Two 180 mm hull sections of an underwater vehicle meet at this ring. It must seal both against 6 bar of sea water and pass on 14.1 kN of end load.

Stations start at the ring's front face. The front section has a 173 H7 bore and covers 0 to 24, with eight M4 screws at 15.5. The rear section starts at 28. Its bore is 174.4 mm up to 34.8, then narrows to 173 by 36.6, and it has eight countersunk M3 screws at 32. Both sets are radial, every 45° from the top. Each rim has a notch, 22.5° above the horizontal to starboard, for a 3 mm pin at 22 and at 30.

Inside, an equipment support with a rubber ring needs a 164 mm bore from 37 to 44. Leave 140 mm clear elsewhere for the harness. The crew parts the joint with a blade. The screws must bond the ring to the vehicle's zinc anode. Quantity: 20 a year.

I turn the ring from thick 6061-T6 tube, one spigot at a time, and hard-anodise it for sea water. Threads and pin holes are masked: the screws need bare metal for their bond to the anode, and the coating would close the pin holes by 0.04 mm. The front spigot comes out at 172.94 mm after coating.

Each end has two grooves for 3 mm O-ring cord, placed between the screws and the dry side. The screws are therefore wet and their holes must be blind. In the 164 mm bore they would break through, so an inner rib narrows it to 156 mm from about 12 to 35. At least 1.3 mm remains under the drill points.

The rear land is 174.26 mm beside the screws and steps down before the O-rings. These pass the rear section's screw holes without being cut. The front O-rings have no such room: they stand nearly 0.5 mm proud of the front section's plain bore, and its eight screw holes and its notch can cut them. I therefore ask the front section's designer for two things, both cut before that section is anodised. The inner edges of the holes and the notch are rounded to 0.5 mm and polished. The rim gets a 20° lead-in, 0.6 mm deep, or it shaves the O-rings as they enter. The joint must not be closed on a section that lacks either. Round a 4.5 mm screw hole, the rounded edge reaches forward to 15.5 − 2.25 − 0.5 = 12.75. The ring's second groove ends at 12, so both O-rings come to rest on plain bore.

The 4 mm collar carries the end load. On the rear section's rim, about 1,200 mm² between broken edges, the 14.1 kN gives 12 MPa. Two round notches in the collar take the blade. The thinnest wall all the way round, under the grooves, is 1.95 mm: 0.6 × 84 / 1.95 = 26 MPa.

The model, in build123d:

```python
"""Joint ring, built about z, which is the station aft of its front face; +x is up and +y is to port.

The barrel is the rear section, and the next section is the front one.
"""

import math
from build123d import *

def polar(r, angle):
    return r * math.cos(math.radians(angle)), r * math.sin(math.radians(angle))


PITCH = {2: 0.4, 2.5: 0.45, 3: 0.5, 4: 0.7, 5: 0.8, 10: 1}
ANODISE_UM = 40  # hard anodising, which covers every land, groove and bore that seals; half of it grows outward
COAT = ANODISE_UM / 2000
PILOT_PLAY = 0.06  # of a sealed spigot in its bore, both anodised
PILOT = PILOT_PLAY + 4 * COAT  # off the diameter of a sealed spigot, as turned
EDGE = 0.3  # broken edge
LEAD_IN = 0.5
GLAND = {3: (2.55, 4), 2: (1.65, 2.65), 1.8: (1.5, 2.4), 1.5: (1.2, 2)}  # O-ring cord: depth and width of its groove, as turned; anodised, they squeeze 16 to 23%
PIN_SEAT_D = 2.99
PIN_SEAT = 5
HULL_R = 90
COLLAR_X = 24
BARREL_X = 28
BARREL_BORE_R = 86.5
SPIGOT_R = BARREL_BORE_R - PILOT / 2
MATING_R = BARREL_BORE_R - PILOT_PLAY / 2 - COAT  # f7 once it is anodised
RING_END = 49
RING_CORD = 3
RING_GROOVES = (2.5, 8, 37, 42.5)  # the last two seal in the barrel
RING_LEAD = (1.2, 2)
RING_BORE_R, RING_RIB_R, RING_RIB = 82, 78, (11.5, 35.5)  # the rib keeps the screw holes blind
RING_ANGLES = [45 * k for k in range(8)]
MATING_HOLE_X = 15.5
RING_SCREW_X = 32
MATING_THREAD, RING_THREAD = 5, 6.2  # depths
MOUTH_R = 87.2
MOUTH_X = 34.8
RING_LAND_R = MOUTH_R - PILOT / 2
INDEX_ANGLE, INDEX_FOOT_R = 292.5, SPIGOT_R - PIN_SEAT  # on the starboard side
INDEX_PINS = ((MATING_R, 22), (RING_LAND_R, 30))  # radius and station; they enter a notch in the next section's rim, and one in the barrel's
PRY_ANGLES = (190, 350)
PRY_D = 16
COLLAR_PRY_R = 87.3
RING_OUTSIDE = [(MATING_R - RING_LEAD[0], 0), (MATING_R, RING_LEAD[1]), (MATING_R, COLLAR_X), (HULL_R - EDGE, COLLAR_X), (HULL_R, COLLAR_X + EDGE), (HULL_R, BARREL_X - EDGE),
                (HULL_R - EDGE, BARREL_X), (RING_LAND_R, BARREL_X), (RING_LAND_R, MOUTH_X - LEAD_IN), (SPIGOT_R, MOUTH_X + EDGE), (SPIGOT_R, RING_END - RING_LEAD[1]), (SPIGOT_R - RING_LEAD[0], RING_END)]
RING_INSIDE = [(RING_BORE_R + EDGE, 0), (RING_BORE_R, EDGE), (RING_BORE_R, RING_RIB[0] - 1), (RING_RIB_R, RING_RIB[0] + 1), (RING_RIB_R, RING_RIB[1] - 1), (RING_BORE_R, RING_RIB[1] + 1),
               (RING_BORE_R, RING_END - 1.5), (RING_BORE_R + 0.7, RING_END)]


def section(outside, inside=(), plane=Plane.XZ):
    """A closed outline: along the outside, and back along the inside."""
    points = [*outside, *reversed(inside)]
    with BuildSketch(plane) as sketch:
        with BuildLine():
            for a, b in zip(points, points[1:] + points[:1]):
                if len(b) == 3:
                    RadiusArc(a[:2], b[:2], -b[2])
                else:
                    Line(a[:2], b)
        make_face()
    return sketch.sketch


def radial(r, z, angles):
    """Places round the axis, facing outward."""
    return [Rot(0, 0, a) * Pos(r, 0, z) * Rot(0, 90, 0) for a in angles]


def groove(r0, r1, z, width):
    revolve(section([(r0, z), (r1, z), (r1, z + width), (r0, z + width)]), Axis.Z, mode=Mode.SUBTRACT)


def ring_grooves(bore_r, cord, stations):
    """O-ring grooves in a spigot, for the bore that it seals in."""
    for z in stations:
        groove(bore_r - GLAND[cord][0], bore_r + 0.01, z, GLAND[cord][1])


def cut_at(places, outline):
    """A turned hole at each place."""
    with BuildPart(mode=Mode.PRIVATE) as tool:
        revolve(section(outline), Axis.Z)
    with Locations(*places):
        add(tool.part, mode=Mode.SUBTRACT)


def drilled_depth(size, thread):
    """Depth of the tap drill's full diameter under a blind thread."""
    return thread + 1.6 * PITCH[size]


def tapped(places, size, thread):
    core, deep = (size - PITCH[size]) / 2, drilled_depth(size, thread)
    cut_at(places, [(0, 0.1), (size / 2, 0.1), (size / 2, -thread), (core, -thread), (core, -deep), (0, -deep - core * math.tan(math.radians(31)))])


def bored(places, d, depth, above=0.1):
    cut_at(places, [(0, above), (d / 2, above), (d / 2, -depth), (0, -depth)])


def pin_holes(places, depth=PIN_SEAT):
    """Reamed for a pressed pin, with room for air under it."""
    bored(places, PIN_SEAT_D, depth + LEAD_IN)


def pry_notches(r):
    """The middles of the two round notches that reach in to r."""
    return [polar(r + PRY_D / 2, a) for a in PRY_ANGLES]


with BuildPart() as ring:
    revolve(section(RING_OUTSIDE, RING_INSIDE), Axis.Z)
    ring_grooves(BARREL_BORE_R, RING_CORD, RING_GROOVES)
    tapped(radial(MATING_R, MATING_HOLE_X, RING_ANGLES), 4, MATING_THREAD)
    tapped(radial(RING_LAND_R, RING_SCREW_X, RING_ANGLES), 3, RING_THREAD)
    for r, x in INDEX_PINS:
        pin_holes(radial(r, x, [INDEX_ANGLE]), r - INDEX_FOOT_R)
    bored([Pos(*middle, BARREL_X) for middle in pry_notches(COLLAR_PRY_R)], PRY_D, BARREL_X - COLLAR_X)

result = ring.part
```
